A robot arm's base has a connector box whose flat face, 272 × 144 mm within its rounded edges, has a central window of 220 × 108 mm; this part closes it to IP54 over a gasket and carries what the user plugs in. From the window's centre, M5 threads lie at (±119, ±61), (−50, ±61) and (34, ±61) mm. It takes two sockets with M4 screws: power on 130 × 32 mm with a 112 × 35 mm opening, and signals on 83 × 32 mm with a 65 × 35 mm opening, their locking levers 57 mm wide and the power socket's reaching 75 mm to each side of its middle. Behind it, on 4.2 mm press-in stand-offs at 60 × 80 mm, sits a 70 × 90 mm battery board, whose two AA cells, upright and centred at x = −24 and −5 mm from its middle, must be changed from outside through a 68 × 106 mm door held by M4 screws on 40 × 94 mm. 400 a year.

Everything here is flat, so one laser-cut plate does it: S235, 256 × 138 mm, painted. That laps the window by 18 mm at the ends and 15 mm along the sides for the gasket. It is 4 mm thick so that M4 threads can be tapped straight into it, nearly six turns, with no nuts behind.

The sockets lie one above the other at x = 34 mm, 33 mm above and below the middle. That leaves 9 mm between their levers, and keeps the levers clear of the M5 heads at x = −50, 34 and 119 mm.

The board takes the other end, centred at x = −70 mm. The door's window, 48 × 68 mm, is centred at −84.5 mm, over the cells rather than over the board's middle. The stand-off holes are reamed to 4.2 mm after cutting, since a press fit needs a truer hole than the laser leaves.

The model, in CadQuery:

```python
"""Connector panel."""

import cadquery as cq

CLEARANCE = {2: 2.4, 3: 3.4, 4: 4.5, 5: 5.5, 6: 6.6, 8: 9, 10: 11, 16: 18}


def corners(a, b):
    return [(a, b), (-a, b), (-a, -b), (a, -b)]


PANEL_SIZE, PANEL_THICK = (256, 138), 4
SOCKETS_X, SOCKETS_Y = 34, 33
PANEL_POINTS = [*corners(119, 61), *[(x, y) for x in (-50, SOCKETS_X) for y in (61, -61)]]  # clear of the sockets' levers
POWER_SPAN = 130
SIGNAL_SPAN = 83
SOCKET_ROWS = 32
SOCKETS = [(POWER_SPAN, (SOCKETS_X, -SOCKETS_Y)), (SIGNAL_SPAN, (SOCKETS_X, SOCKETS_Y))]
SOCKET_CUTOUT = (18, 35)  # how much shorter than the span, and how wide
BOARD_AT = (-70, 0)
BOARD_POINTS = corners(30, 40)
CELLS_X = (-24, -5)
DOOR_AT = (BOARD_AT[0] + sum(CELLS_X) / 2, 0)
DOOR_WINDOW = (48, 68, 6)
SOCKET_POINTS = [(x + u, y + v) for span, (x, y) in SOCKETS for u, v in corners(span / 2, SOCKET_ROWS / 2)]
DOOR_POINTS = [(DOOR_AT[0] + u, v) for u, v in corners(20, 47)]
STANDOFF_POINTS = [(BOARD_AT[0] + u, BOARD_AT[1] + v) for u, v in BOARD_POINTS]


def rounded_plate(length, width, radius, at=(0, 0)):
    return cq.Workplane("XY").center(*at).rect(length, width).extrude(PANEL_THICK).edges("|Z").fillet(radius)


panel = rounded_plate(*PANEL_SIZE, 10)
for span, at in SOCKETS:
    panel = panel.cut(rounded_plate(span - SOCKET_CUTOUT[0], SOCKET_CUTOUT[1], 2, at))
panel = panel.cut(rounded_plate(*DOOR_WINDOW, DOOR_AT))

panel = (
    panel.faces(">Z")
    .workplane(origin=(0, 0, PANEL_THICK))
    .pushPoints(PANEL_POINTS)
    .hole(CLEARANCE[5])
    .pushPoints(SOCKET_POINTS + DOOR_POINTS)  # tapped through
    .hole(4)
    .pushPoints(STANDOFF_POINTS)  # reamed
    .hole(4.2)
)

result = panel
```
